- Cools three rectifier diodes and joins them to the battery's plus terminal, 71 A in all.
- Datum: underside z = 0 and the shaft axis.
- Diodes: knurled cans 12.77 × 8 mm, tops at z 10, radius 46, at 35, 155 and 275°; about 24 W each.
- M6 stud at radius 56.5, 235°; head 10 mm across flats, 4 mm high, below. A 14 mm pillar stands on z 10.
- Three M4 screws in insulating sleeves up to 7.7 mm across, radius 48, at 85, 205 and 325°.
- 1.38 mm press-in pin at radius 27.5, 252°.
- Earthed posts, to be cleared by 1.5 mm: 19.5 mm at radius 31 (65, 185, 305°), 9.2 mm at radius 36 (95, 215, 335°), 7 mm at radius 24 (232°).
- Cover inside: radius 56, flat at 48 toward 0°, ceiling z 33; round the stud, radius 69 and ceiling z 17.
- Air flows along z. 20,000 a year.

The part must conduct heat and current and needs fins, so it is die-cast in A380 and tinned for its contacts.

A ring 10 mm high runs between radius 43 and 47.5, outside the earthed posts. Its section is about 42 mm² each way round, so even 71 A one way is only 1.7 A/mm².

Fifteen fins rise to z 30 along the air flow and taper from 3.2 to 1.6 mm for the die. None stand near the stud or the cover's flat, where there is no room.

The diode seats are bored to 12.7 mm, a 0.07 mm press fit, and end on a shelf at z 2. A hexagonal pocket, 10.3 mm across flats, keeps the stud from turning, and the pillar's face is milled. The screw holes widen from 7.2 to 8.1 mm to clear the sleeves. A small lug reaches inward for the pin.

The model, in CadQuery:

```python
"""Heat sink."""

from math import cos, radians, sin, tan
import cadquery as cq

DRAFT = 1.5
CORE_DRAFT = 2.5
LEAD_IN, LEAD_IN_ANGLE = 0.5, 30  # at the mouth of every seat
COVER_FLAT = 51.5
HOOD_ANGLE = 235
HOOD_AT = 56.5
PHASE_ANGLES = (35, 155, 275)
DIODE_R = 46
CAN_SEAT = 12.7
CAN_H = 8
SINK_Z, SINK_H, SINK_IN, SINK_OUT = 99, 10, 43, 47.5
FIN_R, FIN_T, FIN_H, FIN_STEPS = 54.5, 3.2, 30, (17, 26, 35, 65, 74, 83, 92, 101)  # degrees on from each diode
SINK_SCREW_R, SINK_SCREW_ANGLES, SINK_HOLE = 48, (85, 205, 325), 7.2
STUD_Z = 103.5
FEED_R, FEED_ANGLE, FEED_PIN, FEED_LUG_H = 27.5, 252, 1.3, 5  # the pin that takes plus to the board


def polar(r, angle):
    return r * cos(radians(angle)), r * sin(radians(angle))


def slope(angle):
    return tan(radians(angle))


def seat(d, mouth, floor):
    """A bore from z = mouth to floor, with a lead-in."""
    lead = LEAD_IN / slope(LEAD_IN_ANGLE) * (1 if floor > mouth else -1)
    return (
        cq.Workplane("XZ")
        .polyline([(0, mouth), (d / 2 + LEAD_IN, mouth), (d / 2, mouth + lead), (d / 2, floor), (0, floor)])
        .close()
        .revolve(360, (0, 0), (0, 1))
    )


def bar(inner, outer, width, corner, height, angle):
    """A drafted, rounded bar that points outward at the angle."""
    section = cq.Sketch().rect(outer - inner, width).vertices().fillet(corner)
    return (
        cq.Workplane("XY", origin=((inner + outer) / 2, 0, 0))
        .placeSketch(section)
        .extrude(height, taper=DRAFT)
        .rotate((0, 0, 0), (0, 0, 1), angle)
    )


def stud_pocket():
    """Takes the plus stud's head and keeps it from turning."""
    depth = STUD_Z - SINK_Z
    flat = 5.15 + depth * slope(CORE_DRAFT)
    return (
        cq.Workplane("XY", origin=(HOOD_AT, 0, 0))
        .polygon(6, 2 * flat / cos(radians(30)))
        .extrude(depth, taper=CORE_DRAFT)
        .rotate((0, 0, 0), (0, 0, 1), HOOD_ANGLE)
    )


def sink_casting():
    """A finned ring, live at battery plus, with seats for the diodes and the plus stud."""
    fins = [a + step for a in PHASE_ANGLES for step in FIN_STEPS]
    fins = [a for a in fins if abs(a - HOOD_ANGLE) > 20 and polar(FIN_R, a)[0] < COVER_FLAT - 4]

    sink = cq.Workplane("XY").circle(SINK_OUT).extrude(SINK_H, taper=DRAFT)
    sink = sink.cut(cq.Workplane("XY").circle(SINK_IN).extrude(SINK_H, taper=-CORE_DRAFT))
    for a in fins:
        sink = sink.union(bar(SINK_IN + 1, FIN_R, FIN_T, 1.3, FIN_H, a))
    sink = sink.union(bar(SINK_IN, HOOD_AT + 8.5, 17, 8, SINK_H, HOOD_ANGLE))
    sink = sink.union(bar(FEED_R - 2.5, SINK_IN + 3.5, 5, 2, FEED_LUG_H, FEED_ANGLE))

    stud_hole = (
        cq.Workplane("XY", origin=(*polar(HOOD_AT, HOOD_ANGLE), STUD_Z - SINK_Z))
        .circle(6.4 / 2)
        .extrude(SINK_H - (STUD_Z - SINK_Z), taper=-CORE_DRAFT)
    )
    sink = sink.cut(stud_pocket()).cut(stud_hole)

    for r, angles, boss, hole in ((DIODE_R, PHASE_ANGLES, 18.5, CAN_SEAT - 2), (SINK_SCREW_R, SINK_SCREW_ANGLES, 13, SINK_HOLE)):
        places = cq.Workplane("XY").pushPoints([polar(r, a) for a in angles])
        sink = sink.union(places.circle(boss / 2).extrude(SINK_H, taper=DRAFT))
        places = cq.Workplane("XY").pushPoints([polar(r, a) for a in angles])
        sink = sink.cut(places.circle(hole / 2).extrude(SINK_H, taper=-CORE_DRAFT))
    return sink


sink = sink_casting()
for a in PHASE_ANGLES:
    sink = sink.cut(seat(CAN_SEAT, SINK_H, SINK_H - CAN_H).translate((*polar(DIODE_R, a), 0)))
sink = sink.cut(
    cq.Workplane("XY", origin=(*polar(FEED_R, FEED_ANGLE), 0)).circle(FEED_PIN / 2).extrude(FEED_LUG_H)
)

result = sink
```
